Behind the rear cross tube of a tracked mower stands a 30 mm square guard post, and this arm carries it. The arm starts on the cross tube's flat, upright rear face. Level with the arm's axis, the post's front face is 116 mm further back, and that face leans rearward by 6.3 degrees toward the top. A battery box stands 20 mm inboard of the arm's middle plane. When the mower backs into a tree, the post may take 2,000 N forward, 75 mm above the arm's axis. Both joints are permanent. Production is 600 a year, for outdoor use in all weathers.

A push above the arm's axis bends it as well as compressing it: 2,000 N x 0.075 m = 150 N m. In 30 mm square tube with 2 mm walls that gives about 90 MPa with the direct load, counted at the vent hole. S235 has ample reserve, and the tube is as wide as the post, so the weld can run along both edges.

Its half width of 15 mm leaves 5 mm to the battery box. No welding torch reaches into that gap, so the arm and the post must be welded on before the box is put in.

The front end is sawn square for the cross tube. The rear end is sawn at 6.3 degrees, so that it lies flat on the leaning post. Only at the sides do the post's corners, of 3 mm radius, fall away under the arm's walls; the weld must fill these grooves, which are up to 3 mm deep at the outside. The cross tube's lower corner leaves the same groove under the arm's front end, as the undersides of both tubes are level. The length on the axis is 116 mm.

Both ends are closed by welding. A 4 mm hole halfway along the underside lets air escape and water drain. The chassis is powder-coated afterwards.

CAD program (OpenSCAD, mm):

```openscad
// Outrigger. x = 0 is where its axis meets the leaning post; x runs forward to the cross tube, and z is up.

$fn = 96;
eps = 0.01;

TUBE = 30;  // square tube of rails and posts
TUBE_WALL = 2;
TUBE_CORNER = 1.5;  // a tube's corner radius is so many walls
SIDE_TOP = 291;
BOX_X = -352;
CROSS_H = 50;
RAIL = [[-480, 370, 229], [-502, 370, 427]];  // centre line of the rear post
STUB_Z = SIDE_TOP - CROSS_H + TUBE / 2;

way = (RAIL[1] - RAIL[0]) / norm(RAIL[1] - RAIL[0]);
POST_FACE = [way.z, 0, -way.x];  // the rear post's front face looks this way
OUTRIGGER_X = RAIL[0].x + (TUBE / 2 - POST_FACE.z * (STUB_Z - RAIL[0].z)) / POST_FACE.x;
LENGTH = BOX_X - OUTRIGGER_X;
VENT = 4;

module rounded_square(size, r) {
    offset(r = r)
        square(size - 2 * r, center = true);
}

// Square tube along x from 0, its start cut square to the given direction in the xz plane.
module tube(length, start) {
    difference() {
        translate([-TUBE, 0, 0])
            rotate([90, 0, 90])
                linear_extrude(length + TUBE)
                    difference() {
                        rounded_square(TUBE, TUBE_CORNER * TUBE_WALL);
                        rounded_square(TUBE - 2 * TUBE_WALL, (TUBE_CORNER - 1) * TUBE_WALL);
                    }
        rotate([0, -atan2(start.z, start.x), 0])
            translate([-2 * TUBE, -TUBE, -TUBE])
                cube(2 * TUBE);
    }
}

// Welding closes both its ends, so it has a vent underneath
module vented_tube(length, start) {
    difference() {
        tube(length, start);
        translate([length / 2, 0, -TUBE / 2 - eps])
            cylinder(d = VENT, h = TUBE / 2 + eps);
    }
}

vented_tube(LENGTH, POST_FACE);
```
